When a tracked machine turns, its front wheel is pushed sideways with about 9 kN and tries to spread the two walls of the side frame's nose. We need a stiffener for each side of the wheel, welded under the top plate.

Take x from the frame's middle and y back from the nose end. The walls' inner faces are at x = ±88; keep 6 mm off them for the seam. The 12 mm top plate has an opening 124 mm wide and 390 deep from the nose, with a half-round end.

The wheel is 342 mm in diameter and 104 wide, with a rib 372 in diameter and 36 wide round its middle. Its axis is 95 mm under the plate, at y = 95, and moves back to y = 215. From y = 465 a 160 mm spring seat lies on the same level. Guide bars on the walls start 32 mm below the plate.

Outdoor use; 480 a year.

The top plate is weakest beside the opening, where only a 26 × 12 mm leg runs along each wall. The doubler is laser-cut from 20 mm S355 and adds a bar 20 mm wide there: 400 mm² to the leg's 312.

It is 490 mm long, from y = 10 to 500. Past the opening it widens to 40 mm and runs on for 110 mm under the full plate, so the leg's bending is carried beyond the place where the leg begins.

Its curved relief meets the inner edge at y = 389, 15 mm further back than the plate's opening does there. The wheel is wider at this level: 75 mm above its axis the tread reaches 154 mm back, against 142 at the plate.

The inner edge at the rear stands 42 mm from the middle. The spring seat is only 27 mm to each side at that height, so it passes between the two doublers. The outer edge keeps 6 mm off the wall. That strip takes the doubler's own 6 mm fillet, laid while the top plate is on the bench. No torch reaches into a gap 6 mm wide and 20 deep, so the plate's seam to the wall is bevelled there and welded right through from above.

CAD program (build123d, mm):

```python
"""Nose doubler, as it lies on the +x side, with its underside on z = 0; turned over, it serves the other side.
y = 0 is 1255 mm behind the nose end: add 1255 to get the brief's y."""

from math import hypot
from build123d import *

FRAME_W = 200
WALL = 12
INSIDE_W = FRAME_W - 2 * WALL
NOSE_Y = -1255
IDLER_GAP_W, IDLER_GAP_Y = 124, -865  # the top plate's opening is made long enough for the idler with adjuster and springs both home
DOUBLER_T, DOUBLER_GAP, DOUBLER_YS = 20, 84, (-1245, -755)  # under the top plate, each side of its opening; the spring passes between them
DOUBLER_RELIEF_Y = IDLER_GAP_Y + 15  # the idler reaches further back at their level
BEAD_ROOM = 6


def outline(points, plane=Plane.XY):
    """A polygon; a third number rounds that corner, or chamfers it if negative."""
    with BuildSketch(plane) as sketch:
        with BuildLine():
            Polyline(*[p[:2] for p in points], close=True)
        make_face()
        for x, y, size in (p for p in points if len(p) == 3):
            corner = min(sketch.vertices(), key=lambda v: hypot(v.X - x, v.Y - y))
            fillet(corner, size) if size > 0 else chamfer(corner, -size)
    return sketch.sketch


def idler_opening(end):
    with BuildSketch() as opening, Locations((0, NOSE_Y)):
        SlotOverall(2 * (end - NOSE_Y), IDLER_GAP_W, rotation=90)
    return opening.sketch


(front, back), inner, outer = DOUBLER_YS, DOUBLER_GAP / 2, INSIDE_W / 2 - BEAD_ROOM
with BuildPart() as doubler:  # keeps the nose from spreading when the idler is pushed sideways in a turn
    extrude(outline([(inner, front), (outer, front, 3), (outer, back, 6), (inner, back, 20)]), DOUBLER_T)
    extrude(idler_opening(DOUBLER_RELIEF_Y), DOUBLER_T, mode=Mode.SUBTRACT)

result = doubler.part
```
